- Centres a thin water tube in a hollow electrode holder, and lets the water back past it.
- Seat: a recess 14 mm across and 6 mm deep in the holder's upper end. Below it the holder's bore is 11 mm.
- Tube: copper, 5 mm outside, 4 mm bore, 270 mm long, on the same axis. 48.5 mm of it stand above the holder, where its top enters a 5.1 mm hole; 215.5 mm hang below the recess, and its foot enters the electrode's 7.5 mm bore. It must come out together with the holder.
- Flow: 3.5 l/min down through the tube, and the same back round its outside. The way back must not be the narrowest place.
- Always in water, beside copper.
- 12 a year.

A small disc does both jobs. It is 13.9 mm across and 6 mm thick, so it drops into the recess and ends flush. Its 5.1 mm centre hole takes the tube with just enough gap for solder. The disc alone does not keep the tube upright: 0.1 mm of play over 6 mm lets it lean 1 in 60, which is 3.6 mm at its foot, and the electrode's bore leaves only 1.25 mm there. So a jig must hold both ends of the tube on the holder's axis until the solder has set.

The water returns through six 2.5 mm holes on a 9.4 mm circle. The holder's 11 mm bore covers their outer edges slightly, which leaves about 25 mm² open, twice the tube's own 12.6 mm². About 1 mm of metal remains on either side of each hole.

Brass solders readily to the copper tube and holder, and stands water. The disc is turned from bar with its centre hole, parted off, and the ring of holes is drilled in a jig.

The part in CadQuery (millimetres):

```python
"""Tube carrier. Holds the water tube in the holder; the water comes back through its ring of holes."""

import cadquery as cq

WATER_TUBE = (5, 0.5, 270)
TUBE_CARRIER, CARRIER_HOLE = (14, 6), 2.5

d, t = TUBE_CARRIER
result = (
    cq.Workplane("XY")
    .circle((d - 0.1) / 2)
    .circle((WATER_TUBE[0] + 0.1) / 2)
    .polarArray(9.4 / 2, 0, 360, 6)
    .circle(CARRIER_HOLE / 2)
    .extrude(t)
)
```
